This part holds the battery on top of a small quadcopter's circuit board and carries its cover. Measure from the centre of the board's top face, y to the nose.

The 6 g pack is 17 mm wide and 6.3 to 6.9 mm thick. It slides in from the tail with its underside 2 mm above the board, and must stay put in aerobatics, upside down included. Two rails on it, at x = 8.5 to 9.4 mm each side and 2.4 to 5.2 mm up, need a stop at y = -6.

Two 1.4 mm thread-forming screws come up at (±10.4, 0) and stand 3.9 mm above the board. Locating holes of 1.3 mm lie at (±9.5, 2.5). Leave 1 mm for components under the pack.

The cover is thin film with a 1.6 mm hole each side, 0.8 mm above the board, its film between x = 14.6 and 15.1. A rubber grommet, 0.9 mm bore and 1.1 mm long, goes on outside it. Indoor use; 50,000 a year.

The pack varies by 0.6 mm in thickness, so something has to spring. I mould the cradle in PA6 with a band over the pack, 5.2 mm wide and 0.7 mm thick. Its middle bows down to 5.9 mm above the floor, and lower toward the nose, so even the thinnest pack is pressed. A lead-in under the rear edge lets the pack slide in.

The side walls are 17.3 mm apart and end at y = -6, where they stop the rails. The floor is 0.8 mm thick and bridges the board with 1.2 mm beneath it. A window in the floor under the band lets the mould's core rise through and form the band without slides.

Screw bosses of 2.8 mm have 1.1 mm pilot holes. From each a braced 1.2 mm post runs outward to a shoulder at 14.6 mm for the film, and ends in a 1.5 mm bead that keeps the grommet on. Two pegs fit the locating holes.

The part in CadQuery (millimetres):

```python
"""Cell cradle. Heights here are from the ground that the craft stands on: the board's top face is at z = 24.8."""

import math
import cadquery as cq

BOARD_Z, BOARD_T = 23.6, 1.2
BOARD_TOP = BOARD_Z + BOARD_T
SCREW_X = 10.4
PEG_D = 1
PEG_L = 1.1
CRADLE_PEGS = [(9.5, 2.5), (-9.5, 2.5)]
CELL_W, CELL_T, CELL_R, CELL_Z = 17, 6.6, 1.5, 26.8
CELL_MID, CELL_TOP = CELL_Z + CELL_T / 2, CELL_Z + CELL_T
WALL, CRADLE_L, CRADLE_WALL_TOP = 0.8, 12, 30
CELL_ROOM, BAND_W, FLOOR_GAP = CELL_W + 0.3, 5.2, 6.6
BAND_T, BAND_CLEAR, BAND_LEAD = 0.7, 0.6, 30
BAND_PINCH, BAND_RAMP = 0.7, 5  # the band's middle bows down toward its front edge, and presses a cell 6.3 to 6.9 thick with 2 to 5 N
BOSS_D, BOSS_TOP, PILOT_D = 2.8, 29, 1.1
POST_D, POST_SHOULDER, POST_END, BEAD_D, BEAD_L = 1.2, 14.6, 16.9, 1.5, 0.6
POST_Z = BOARD_TOP + WALL
BRACE_Y, BRACE_X = 3.6, 13.2
SCREW_D = 1.4


def tan(degrees):
    return math.tan(math.radians(degrees))


def level(z):
    return cq.Workplane("XY", origin=(0, 0, z))


def band_arch(out):
    """All that lies under the band's inner face, or under the face that much outside it."""
    side, top, r = CELL_ROOM / 2 + out, CELL_TOP + BAND_CLEAR + out, CELL_R + out
    bend = r * (1 - math.sqrt(0.5))
    wires = []
    for y in (-FLOOR_GAP, FLOOR_GAP):
        bow = [(r - side, top), (0, CELL_TOP - BAND_PINCH - y * tan(BAND_RAMP) + out), (side - r, top)]
        wires.append(
            cq.Workplane("XZ", origin=(0, y, 0))
            .moveTo(-side - 0.1, BOARD_TOP)
            .lineTo(-side, top - r)
            .threePointArc((bend - side, top - bend), bow[0])
            .spline(bow[1:], tangents=[(1, 0), (1, 0)], includeCurrent=True)
            .threePointArc((side - bend, top - bend), (side, top - r))
            .lineTo(side + 0.1, BOARD_TOP)
            .close()
            .val()
        )
    return cq.Workplane(obj=cq.Solid.makeLoft(wires, True))


def band_room():
    """The room under the band and the window in the floor below it."""
    room = (
        level(BOARD_TOP)
        .rect(2 * CELL_ROOM, FLOOR_GAP)
        .workplane(offset=CELL_TOP + BAND_CLEAR + 0.1 - BOARD_TOP)
        .rect(2 * CELL_ROOM, BAND_W + 0.4)
        .loft(ruled=True)
    )
    lead = (  # lead-in under the band's rear edge
        cq.Workplane("YZ")
        .polyline([
            (-BAND_W, CELL_MID),
            (0, CELL_MID),
            (0, CELL_TOP - BAND_W / 2 * tan(BAND_LEAD)),
            (-BAND_W, CELL_TOP + BAND_W / 2 * tan(BAND_LEAD)),
        ])
        .close()
        .extrude(CELL_W / 3, both=True)
    )
    return room.intersect(band_arch(0).union(lead))


outer = CELL_ROOM / 2 + WALL + 0.1

# base with a point toward each post
point = [(outer, -BRACE_Y), (BRACE_X, -WALL / 2), (BRACE_X, WALL / 2), (outer, BRACE_Y)]
cradle = (
    level(BOARD_TOP)
    .rect(2 * outer, CRADLE_L)
    .extrude(WALL)
    .union(level(BOARD_TOP).polyline(point + [(-x, -y) for x, y in point]).close().extrude(WALL))
)

# side walls
cradle = cradle.union(level(POST_Z).rect(2 * outer, CRADLE_L).extrude(CRADLE_WALL_TOP - POST_Z, taper=0.7))
cradle = cradle.cut(level(CELL_Z).rect(CELL_ROOM, 2 * CRADLE_L).extrude(CELL_T, taper=-0.7))

# the floor bridges the board
cradle = cradle.cut(
    level(BOARD_TOP).rect(CELL_ROOM + 0.2, 2 * CRADLE_L).extrude(CELL_Z - WALL - BOARD_TOP, taper=1)
)

# band
cradle = cradle.union(
    level(POST_Z).rect(3 * outer, BAND_W + 0.2).extrude(2 * CELL_T, taper=0.7).intersect(band_arch(BAND_T))
)

# screw boss, canopy post and their braces
side = level(POST_Z).center(SCREW_X, 0).circle(BOSS_D / 2).extrude(BOSS_TOP - POST_Z, taper=1)
side = side.union(
    cq.Workplane("XZ")
    .polyline([
        (SCREW_X, POST_Z),
        (POST_SHOULDER, POST_Z),
        (POST_SHOULDER - 0.3, POST_Z + 1.2),
        (SCREW_X + 1, BOSS_TOP - 0.3),
        (SCREW_X, BOSS_TOP - 0.3),
    ])
    .close()
    .extrude(WALL / 2 - 0.05, both=True)
)
for way in (1, -1):
    root, tip = cq.Vector(outer - 0.4, way * (BRACE_Y - 0.5), POST_Z), cq.Vector(BRACE_X - 0.7, 0, POST_Z)
    run = tip - root
    side = side.union(
        cq.Workplane(cq.Plane(root, run, run.cross(cq.Vector(0, 0, 1))))
        .polyline([(0, 0), (run.Length, 0), (0, BOSS_TOP - POST_Z - 1)])
        .close()
        .extrude(WALL / 2 - 0.05, both=True)
    )

# the bead at its end keeps the grommet on
neck = POST_END - BEAD_L
side = side.union(
    level(POST_Z)
    .polyline([
        (SCREW_X + 1, 0),
        (POST_END, 0),
        (POST_END, POST_D / 3),
        (neck + 0.25, BEAD_D / 2),
        (neck + 0.05, BEAD_D / 2),
        (neck, POST_D / 2),
        (SCREW_X + 1, POST_D / 2),
    ])
    .close()
    .revolve(360, (0, 0), (1, 0))
)
cradle = cradle.union(side).union(side.rotate((0, 0, 0), (0, 0, 1), 180))
cradle = cradle.cut(band_room())

for x, y in CRADLE_PEGS:
    cradle = cradle.union(
        cq.Workplane(
            obj=cq.Solid.makeCone(
                PEG_D / 2, PEG_D / 2 - PEG_L * tan(3), PEG_L, cq.Vector(x, y, BOARD_TOP), cq.Vector(0, 0, -1)
            )
        )
    )

for x in (SCREW_X, -SCREW_X):
    cradle = cradle.cut(level(BOARD_TOP).center(x, 0).circle(PILOT_D / 2).extrude(BOSS_TOP - BOARD_TOP))
    # lead-in
    cradle = cradle.cut(
        cq.Workplane(
            obj=cq.Solid.makeCone(
                SCREW_D / 2 + 0.05, PILOT_D / 2, 0.3, cq.Vector(x, 0, BOARD_TOP), cq.Vector(0, 0, 1)
            )
        )
    )

result = cradle
```
